Under the left wing root of a survey drone, the fuselage side needs a piece that fairs wing into hull and gives the wing panel something to bear on. 100 a year.

Datum: x from the centreline, y aft, z from the wing's chord plane, in mm.

- The wing's root rib bears on the plane x 145; its section is supplied.
- A 14 mm sleeve passes at (y 285, z 7).
- A catch plate, 20 mm wide, sits on top at y 285. Its seat runs level along x, in line with the latch's: 4 mm below the wing's outer skin at x 198, and so 4.6 mm below it at x 145. Two 2.9 mm tapping screws hold it at x 129.5, 11 mm apart. The latch pulls it outboard with 120 N.
- The piece ahead ends at y 255; the fuselage bay ends at y 495.
- A removable pod fills everything below z -46 as far back as y 424.7, but for its upper corner, which is rounded to 30 mm. Keep 0.3 mm clear of it. Behind it, close the side down to the hull's edge at z -110.
- The back's 1.1 mm skin lies over the top.
- Sun, rain and vibration.

A double-curved fairing, a flat bearing face and a sunken catch seat have to hold together here. Printing them as one piece of PA12 powder saves a forming tool and the bonded joints between them. It is painted to match the hull.

The fairing is 1.1 mm thick, like the skin it meets. The bearing face at x 145 is 2 mm thick, because the wing rib presses on it. Its upper half is set in by 1.5 mm, so that the back's skin and its bond line lie over it.

The catch sits in a well 25 mm wide with 2 mm walls and floor. Two 7 mm posts run down below the floor, so that the tapping screws grip over their full length and not in 2 mm of floor. The sleeve hole is 14.2 mm.

The lower edge follows the pod's outline, with its rounded corner, and drops behind it to the hull's edge.

The model, in FreeCAD:

```python
"""Left rear flank."""

import math
import FreeCAD as App
import Part
from FreeCAD import Vector

BEAD = 0.4  # bond line under the back's skin
PARTING = 0.18  # between an upper and a lower shell
SEAM = 0.3  # gap at a field joint or hatch
PLAY = 0.2  # of a tube or tab in a laser-cut or printed hole
WATERLINE = 345  # widest line, parting of all shells, and thrust line
HULL = [  # y, half width, height above and depth below the waterline
    (-580, 0, 0, 0), (-530, 60, 46, 50), (-400, 107, 97, 101), (-230, 132, 137, 128), (0, 138, 158, 138), (230, 133, 159, 135),
    (480, 116, 136, 118), (720, 94, 104, 93), (940, 74, 77, 68), (1130, 58, 55, 51), (1310, 43, 40, 40)]
HULL_FULLNESS = 2.5
HULL_DRAFT = 2
HULL_WALL = 1.1
NOSE_Y = HULL[0][0]
DECK = (-38, 495)
POD, POD_TOP, POD_CORNER = (-35, 425), 64, 30

WING_Z = 455
ROOT = 145
LEAD, LEAD_SWEEP = 5, 0.048  # y of the leading edge on the centreline
TRAIL, TRAIL_SWEEP = 452, -0.067
THICK, CAMBER = 0.125, 0.03  # of the chord
SKIN = 1
BLEND_AHEAD, BLEND_AFT, BLEND_OVER, BLEND_UNDER = 46, 48, 68, 22  # reach of the wing's shoulder on the fuselage
SHOULDER_FIELD, SHOULDER_RADIUS = (315, 195), 160  # half length and half girth of its untrimmed surface, and the radius that the girth is taken on
FLANK_SPLIT, ROOT_FACE = 255, 2  # the flank under each root is in two lengths
REAR_SPAR = (285, 7)
LATCH_Y = 285
LATCH_PIVOT, LATCH_SUNK, LATCH_POCKET, LATCH_FLOOR = 12, 4, 25, 9.5  # pivot from the seam; depth and width of the pocket; reach of the screw posts below its seat
LATCH_LONG, CATCH_LONG = 53, 24  # pockets, from the seam
CATCH_SCREWS = ((27.5, -5.5), (27.5, 5.5))
REAR_SLEEVE = 14


def curve(point, start, end, steps):
    """A spline through point(t), with its true direction at both ends."""
    step, near = (end - start) / steps, (end - start) * 1e-5
    first = (point(start + near) - point(start)) * (step / near)
    last = (point(end) - point(end - near)) * (step / near)
    points = [point(start + k * step) for k in range(steps + 1)]
    ways = [first] + [b - a for a, b in zip(points, points[1:])] + [last]
    kinks = [(b - a) * 6 for a, b in zip(ways, ways[1:])]
    bends = [Vector() for _ in range(steps + 3)]  # second derivatives, with a spare at each end
    for _ in range(40):
        for k in range(steps + 1):
            bends[k + 1] = (kinks[k] - bends[k] - bends[k + 2]) * (0.5 if k in (0, steps) else 0.25)
    inner = [points[k] - bends[k + 1] * (1 / 6) for k in range(1, steps)]
    poles = [points[0], points[0] + first * (1 / 3), *inner, points[-1] - last * (1 / 3), points[-1]]
    spline = Part.BSplineCurve()
    spline.buildFromPolesMultsKnots(poles, [4] + [1] * (steps - 1) + [4], [float(k) for k in range(steps + 1)], False, 3)
    return spline.toShape()


def ends(edge):
    return edge.valueAt(edge.FirstParameter), edge.valueAt(edge.LastParameter)


def spread(start, end, step):
    count = max(round(abs(end - start) / step), 1)
    return [start + (end - start) * k / count for k in range(count + 1)]


def rod(spot, d, start, end):
    """A cylinder along Z."""
    return Part.makeCylinder(d / 2, end - start, Vector(spot[0], spot[1], start))


def hull_bends():
    """Second derivatives of the natural spline through HULL, which runs on the root of the distance from the nose."""
    u = [math.sqrt(row[0] - NOSE_Y) for row in HULL]
    bends = [[0.0] * 3 for _ in u]
    for _ in range(40):
        for k in range(1, len(u) - 1):
            a, b = u[k] - u[k - 1], u[k + 1] - u[k]
            for i in range(3):
                kink = (HULL[k + 1][i + 1] - HULL[k][i + 1]) / b - (HULL[k][i + 1] - HULL[k - 1][i + 1]) / a
                bends[k][i] = (6 * kink - a * bends[k - 1][i] - b * bends[k + 1][i]) / (2 * (a + b))
    return u, bends


HULL_KNOTS, HULL_BENDS = hull_bends()


def hull_sizes(y, inset=0):
    """Half width, height and depth at y, inset below the outer surface."""
    if inset:
        return [v - inset * math.hypot(1, (w - v) / 0.1) for v, w in zip(hull_sizes(y), hull_sizes(y + 0.1))]
    knots, bends = HULL_KNOTS, HULL_BENDS
    u = math.sqrt(y - NOSE_Y)
    k = min(sum(u > v for v in knots[1:]), len(knots) - 2)
    h = knots[k + 1] - knots[k]
    b = (u - knots[k]) / h
    a = 1 - b
    return [a * HULL[k][i + 1] + b * HULL[k + 1][i + 1] + ((a**3 - a) * bends[k][i] + (b**3 - b) * bends[k + 1][i]) * h * h / 6 for i in range(3)]


def lead(x):
    return LEAD + LEAD_SWEEP * x


def chord(x):
    return TRAIL + TRAIL_SWEEP * x - lead(x)


def foil(chord, u, inset=0):
    """A point (aft, up) of the section: u is 0 at the nose, 1 and -1 at the upper and lower trailing edge."""
    def outer(u):
        s = u * u
        half = 5 * THICK * (0.2969 * abs(u) - 0.126 * s - 0.3516 * s**2 + 0.2843 * s**3 - 0.1036 * s**4)
        return Vector(chord * s, chord * 4.8 * CAMBER * s * (1 - s) * (1 - 0.35 * s) + math.copysign(chord * half + SKIN * s, u), 0)

    way = outer(u + 1e-6) - outer(u - 1e-6)
    way.normalize()
    return outer(u) + Vector(way.y, -way.x, 0) * inset


def foil_point(x, u, inset=0):
    p = foil(chord(x), u, inset)
    return Vector(x, lead(x) + p.x, p.y)


def foil_z(x, y):
    """Height of the upper skin."""
    return foil_point(x, math.sqrt((y - lead(x)) / chord(x))).z


WING_LIFT = WING_Z - WATERLINE


def hull_turn(y, z, inset):
    """The angle at which a section's arc reaches a height."""
    rise = z / hull_sizes(y, inset)[1]
    return math.atan2(rise, (1 - rise**HULL_FULLNESS) ** (1 / HULL_FULLNESS))


def round_hull(y, girth, inset):
    """A point of the hull, so far round it from the chord plane."""
    (wide, high, _), turn = hull_sizes(y, inset), hull_turn(y, WING_LIFT, inset) + girth / SHOULDER_RADIUS
    c, s = math.cos(turn), math.sin(turn)
    full = (abs(c) ** HULL_FULLNESS + abs(s) ** HULL_FULLNESS) ** (1 / HULL_FULLNESS)
    return Vector((wide - math.tan(math.radians(HULL_DRAFT)) * high * s / full) * c / full, y, high * s / full - WING_LIFT)


def shoulder_point(t, u, inset=0):
    """t is 0 on the root's section, 1 where the blend has run out into the hull, and 2 at the edge of the field; u is the section's."""
    root, s = foil_point(ROOT, u, inset), u * u
    if inset:
        root = root - (foil_point(ROOT, math.copysign(1, u), inset) - Vector(ROOT, lead(ROOT) + chord(ROOT) - inset, 0)) * u**12
    start = Vector(root.y, SHOULDER_RADIUS * (hull_turn(root.y, WING_LIFT + root.z, inset) - hull_turn(root.y, WING_LIFT, inset)), 0)
    reach = Vector(BLEND_AFT * s**3 - BLEND_AHEAD * (1 - s) ** 4, 2.6 * u * (1 - s) * (BLEND_OVER if u > 0 else BLEND_UNDER), 0)
    c, n = (f(math.pi * u * (0.6 + 0.4 * s)) for f in (math.cos, math.sin))
    edge = Vector(sum(DECK) / 2, start.y * s**6, 0) + Vector(-SHOULDER_FIELD[0] * c, SHOULDER_FIELD[1] * n, 0) * (c**4 + n**4) ** -0.25
    spread_out, beyond = t * t / (1 + 0.5 * t * t) * 1.5, max(t - 1, 0) ** 3
    spot = start + reach * spread_out + (edge - start - reach * 2) * beyond
    return round_hull(spot.x, spot.y, inset) + Vector((ROOT - round_hull(start.x, start.y, inset).x) * max(1 - t, 0) ** 2.4, 0, 0)


def shoulder_line(t, side, inset=0):
    return curve(lambda u: shoulder_point(t, side * max(u, 1e-9), inset), 0, 1, 28)


SHOULDER_STEPS = (0, 0.08, 0.17, 0.27, 0.38, 0.5, 0.62, 0.75, 0.88, 1.02, 1.16, 1.29, 1.4, 1.5, 1.58, 1.65, 1.71, 1.77, 1.82, 1.87, 1.92, 1.96, 2)


def shoulder():
    """The left half's untrimmed skin below the chord plane."""
    sections = []
    for t in SHOULDER_STEPS:
        outer, inner = (shoulder_line(t, -1, inset) for inset in (0, HULL_WALL))
        (outer_start, outer_end), (inner_start, inner_end) = ends(outer), ends(inner)
        heel = Vector(outer_end.x, outer_end.y, 0)
        sections.append(Part.Wire([
            outer, Part.makeLine(outer_end, heel), Part.makeLine(heel, inner_end),
            inner, Part.makeLine(inner_start, outer_start)]))
    # the last section isn't flat
    caps = [
        Part.Face(sections[0]),
        Part.makeRuledSurface(outer, inner),
        Part.Face(Part.makePolygon([heel, outer_end, inner_end, heel]))]
    skin = Part.makeCompound(Part.makeLoft(sections, False, False, False, 8).Faces + caps)
    skin.sewShape()
    return Part.Solid(skin.Shells[0])


def halve(test, low, high):
    """Where a test turns from true to false."""
    for _ in range(22):
        low, high = ((low + high) / 2, high) if test((low + high) / 2) else (low, (low + high) / 2)
    return low


def shoulder_z(x, y, inset=0):
    """Its height over the chord plane."""
    def over(u):
        return shoulder_point(halve(lambda t: shoulder_point(t, u, inset).x > x, 0, 2), u, inset)

    return over(halve(lambda u: over(u).y < y, 0, 1)).z


def latch_place(seam, y):
    """Pivot of a latch on the floor of its pocket; X points inboard, to the catch."""
    x = seam + LATCH_LONG
    slope = foil_z(x, y + 0.5) - foil_z(x, y - 0.5)
    turn = App.Rotation(Vector(1, 0, 0), math.degrees(math.atan(slope))) * App.Rotation(Vector(0, 0, 1), 180)
    on_skin = App.Placement(Vector(x, y, foil_z(x, y)), turn)
    return on_skin * App.Placement(Vector(LATCH_LONG - LATCH_PIVOT, 0, -LATCH_SUNK), App.Rotation())


def catch_well(place):
    """The well round a root catch, in its latch's frame, up to the shoulder's skin."""
    half = LATCH_POCKET / 2 + 2

    def under_skin_at(along):
        spots = [place.multVec(Vector(along, across, LATCH_SUNK)) for across in (-half, 0, half)]
        return min(place.inverse().multVec(Vector(p.x, p.y, shoulder_z(p.x, p.y, HULL_WALL + BEAD))).z for p in spots)

    start, end = LATCH_PIVOT, LATCH_PIVOT + CATCH_LONG + 2
    corners = [(start, -2), (end, -2), *((along, under_skin_at(along)) for along in spread(end, start, 7))]
    points = [Vector(x, -half, z) for x, z in corners]
    return Part.Face(Part.makePolygon(points + points[:1])).extrude(Vector(0, 2 * half, 0))


def root_plate(inset, *stations):
    """A plate on the root's face, inset in the wing's section."""
    edges = [curve(lambda u: foil_point(ROOT, u, inset), a, b, 14) for a, b in zip(stations, stations[1:])]
    edges.append(Part.makeLine(ends(edges[-1])[1], ends(edges[0])[0]))
    return Part.Face(Part.Wire(edges)).extrude(Vector(-ROOT_FACE, 0, 0))


def rear_space(low, high):
    """The space of the rear length between two heights."""
    return Part.makeBox(200, DECK[1] - FLANK_SPLIT, high - low, Vector(0, FLANK_SPLIT, low))


# The shoulder's underside down to the pod, with the root's face; about the wing's chord plane
skin = shoulder().common(rear_space(PARTING / 2 - WING_LIFT, -PARTING / 2))
lip = root_plate(HULL_WALL / 2, -0.995, 0).common(rear_space(-100, -BEAD))
face = root_plate(HULL_WALL + BEAD, -0.98, 0, 0.98).common(rear_space(-100, 100))

# The pod from the side; its lower corners lie in the air
pod = Part.makeBox(200, POD[1] - POD[0], 200 + POD_TOP + SEAM, Vector(0, POD[0], -200 - WING_LIFT))
pod = pod.makeFillet(POD_CORNER + SEAM, [
    e for e in pod.Edges if e.CenterOfMass.y > POD[1] - 0.1 and e.CenterOfMass.z > POD_TOP - WING_LIFT])

# The well of the catch
place = latch_place(ROOT, LATCH_Y)
well = [catch_well(place)] + [rod(spot, 7, -LATCH_FLOOR, -1) for spot in CATCH_SCREWS]
pocket = [Part.makeBox(CATCH_LONG + 2, LATCH_POCKET, 20, Vector(LATCH_PIVOT - 2, -LATCH_POCKET / 2, 0))]
pocket += [rod(spot, 2.3, -LATCH_FLOOR - 1, 1) for spot in CATCH_SCREWS]
well = [shape.transformed(place.toMatrix()) for shape in well]
pocket = [shape.transformed(place.toMatrix()) for shape in pocket]

sleeve = Part.makeCylinder((REAR_SLEEVE + PLAY) / 2, 4 * ROOT_FACE, Vector(ROOT - 2 * ROOT_FACE, *REAR_SPAR), Vector(1, 0, 0))

side = skin.multiFuse([lip, face] + well).removeSplitter()
for tool in [pod, *pocket, sleeve]:
    side = side.cut(tool)

result = side.removeSplitter()
Part.show(result)
```
